At the rear of a small cargo vehicle's deck a raised hoop keeps tall loads away from two equipment posts. This is its top bar. It joins two welded aluminium knees of 30 mm square tube, which lean inwards at 38 degrees from the vertical. The centrelines of bar and knees meet 606 mm each side of the vehicle's middle and 353 mm above the deck floor.

On a 25 degree climb a sliding load can lean on the bar with up to 750 N, spread along it. The posts begin 48 mm behind the bar's centreline, and camera windows in them end 58 mm below it, so the bar must stay clear of both. The hoop is lifted off with the deck by hand. Build rate: 150 a year.

The bar is a light beam between two mitred corners. Taken as simply supported, 750 N over 1,212 mm gives 750 x 1,212 / 8 = 114 Nm.

A 30 x 30 mm tube with a 2 mm wall has a section modulus of about 1,865 mm³, so its middle sees 61 MPa. That is low for 6061-T6 away from the welds. The alloy and outside size match the knees, so the corners close all round and weld without plates.

Knee and bar meet with a 52 degree change of direction. Each end is therefore sawn at half of that, 26 degrees, and the top face is longer than the lower one. The length is 1,212 mm on the centreline. With 15 mm on each side of that line, the bar keeps 33 mm from the posts and 43 mm above the camera windows. It has no holes.

CAD program (OpenSCAD, mm):

```openscad
// Hoop bar.

$fn = 96;

BOTH = [-1, 1];
DECK_Y = 690;
TUBE = 30;
TUBE_R = 3;
RAIL_WALL = 2;
HOOP_KNEE = 918;
HOOP_TOP = 1006;
HOOP_LEAN = 38;
HOOP_Y = DECK_Y - TUBE / 2 - (HOOP_TOP - HOOP_KNEE) * tan(HOOP_LEAN);

module rounded_rectangle(w, h, r) {
    offset(r = r)
        square([w - 2 * r, h - 2 * r], center = true);
}

// Tube along X about its middle; each end leans by its bevel, towards +X at the top.
module box_tube(length, w = TUBE, h = TUBE, wall = RAIL_WALL, r = TUBE_R, bevels = [0, 0]) {
    ends = [
        for (i = [0, 1], k = BOTH)
            let (s = BOTH[i], b = bevels[i])
                [s * length / 2 + s * k * h * tan(b), s * k * h]
    ];

    intersection() {
        rotate([90, 0, 90])
            linear_extrude(length + 2 * h, center = true)
                difference() {
                    rounded_rectangle(w, h, r);
                    rounded_rectangle(w - 2 * wall, h - 2 * wall, max(r - wall, 0));
                }
        rotate([90, 0, 0])
            linear_extrude(2 * w, center = true)
                polygon(ends);
    }
}

box_tube(2 * HOOP_Y, bevels = [HOOP_LEAN / 2 - 45, 45 - HOOP_LEAN / 2]);
```
